This piece tops a tubular back strut and carries the first swivelling link of an arm support.

Datum: the centre of the tube's top face, z up. The tube is 18 × 1.5 mm, with holes for two M4 screws 12 and 24 mm below its top, square to the link's straight-out direction.

The link turns on the tube's axis, 50° each way from straight out. Its eye is 16 mm wide and 54 mm high, with a 1 mm bush flange at each end. The pivot is an 8 mm pin put in from above, with a 12 mm hexagon head and an M5 thread 9 mm long at its lower end. A 6 mm stop pin stands 6 mm out of the link's top, 11.5 mm from the axis.

Loads: 200 N downward, and 13 N m tipping the link. Outdoors, 1,600 a year.

The pin needs support above and below the link, so the head is a clevis on a spigot. I mill it from 6061-T6 bar; at this volume a casting or forging die would not pay.

The gap is 56.2 mm: the link, two flanges and 0.1 mm of play at each end. The back wall starts 11 mm behind the axis, clear of the eye's 8 mm radius.

The tipping moment pushes the 5 mm top lug with 13,000 / 62 = 210 N. If the whole moment bent the 6 × 26 mm back wall its weak way, the stress would be 13,000 / 156 = 83 MPa, well below yield.

The top lug is notched so that the stop pin meets a shoulder at 50° on each side. The pin's lower end is located in the 10 mm base, with the M5 thread below it.

The spigot is 14.8 mm across and 32 mm long, which takes both M4 screws. A 6.5 mm bore from below lightens it.

CAD program (OpenSCAD, mm):

```openscad
// Strut head.

$fn = 96;
eps = 0.01;

INNER_RANGE = [-50, 50];
PIN_D = 8;
PIN_THREAD = 5;
FLANGE = 1;
END_PLAY = 0.1;
LEAD_IN = 0.4;
LUG = 5;
LUG_R = 8;
LUG_SEAT_R = 2;
STOP_D = 6;
UPPER_D = 18;
UPPER_WALL = 1.5;
TUBE_PLAY = 0.2;
HEAD_SCREWS = [12, 24];  // below the top of the tube
HEAD_W = 26;
CLEVIS_BACK = 11;
CLEVIS_WALL = 6;
CLEVIS_R = 4.2;
HEAD_BASE = 10;
HEAD_PIN_SEAT = 6;
SEAT_DRILL = 7.9;
SPIGOT_L = 32;
SPIGOT_BORE = 6.5;
SPIGOT_BORE_L = 24;
LINK_ROOT = 54;
INNER_GAP = LINK_ROOT + 2 * (FLANGE + END_PLAY);

STRUT_HEAD_H = HEAD_BASE + INNER_GAP + LUG;
SPIGOT_D = UPPER_D - 2 * UPPER_WALL - TUBE_PLAY;
SPIGOT_CHAMFER = 0.8;
NOSE_Y = UPPER_D / 2 + 0.5;
BACK_R = 4;

// A hole that enters at the origin against z, with a lead-in chamfer and a drill's point of that angle.
module bore(diameter, depth, lead_in = 0, point = 0) {
    r = diameter / 2;
    tip = point > 0 ? r / tan(point / 2) : 0;
    rotate_extrude()
        polygon([
            [0, eps], [r + lead_in + eps, eps], [r, -lead_in],
            [r, -depth], [0, -depth - tip]
        ]);
}

// (y, z) outline, without the spigot.
module strut_head_side() {
    back = -CLEVIS_BACK - CLEVIS_WALL;
    difference() {
        hull() {
            translate([back, 0]) square([NOSE_Y - back, 1]);
            translate([NOSE_Y - 1, STRUT_HEAD_H - 1]) square(1);
            translate([back + BACK_R, STRUT_HEAD_H - BACK_R]) circle(BACK_R);
        }
        hull() {
            for (z = [HEAD_BASE + CLEVIS_R, HEAD_BASE + INNER_GAP - CLEVIS_R])
                translate([-CLEVIS_BACK + CLEVIS_R, z]) circle(CLEVIS_R);
            translate([NOSE_Y, HEAD_BASE]) square([1, INNER_GAP]);
        }
    }
}

// (x, y) outline of the space around the lug: a link's stop pin runs between its two shoulders.
module stop_notch() {
    limit = INNER_RANGE[1];
    root = -STOP_D / 2 / sin(limit);
    top = root + HEAD_W / tan(limit);
    offset(r = LUG_SEAT_R) offset(delta = -LUG_SEAT_R)
        difference() {
            polygon([[0, root], [HEAD_W, top], [-HEAD_W, top]]);
            circle(LUG_R);
        }
}

module spigot() {
    r = SPIGOT_D / 2;
    rotate_extrude()
        polygon([
            [0, 1], [r, 1], [r, SPIGOT_CHAMFER - SPIGOT_L],
            [r - SPIGOT_CHAMFER, -SPIGOT_L], [0, -SPIGOT_L]
        ]);
}

difference() {
    union() {
        rotate([90, 0, 90])
            linear_extrude(HEAD_W, center = true) strut_head_side();
        spigot();
    }

    translate([0, 0, STRUT_HEAD_H - LUG - 1])
        linear_extrude(LUG + 1 + eps) stop_notch();

    translate([0, 0, STRUT_HEAD_H])
        bore(PIN_D, LUG + INNER_GAP + HEAD_PIN_SEAT - 0.5, LEAD_IN);
    translate([0, 0, HEAD_BASE]) bore(SEAT_DRILL, HEAD_PIN_SEAT);
    translate([0, 0, HEAD_BASE]) bore(PIN_THREAD, HEAD_BASE + SPIGOT_L);
    translate([0, 0, -SPIGOT_L]) rotate([180, 0, 0])
        bore(SPIGOT_BORE, SPIGOT_BORE_L, point = 140);

    // The two screws that fix it enter the spigot.
    for (drop = HEAD_SCREWS)
        translate([UPPER_D / 2, 0, -drop]) rotate([0, 90, 0]) bore(4, UPPER_D);
}
```
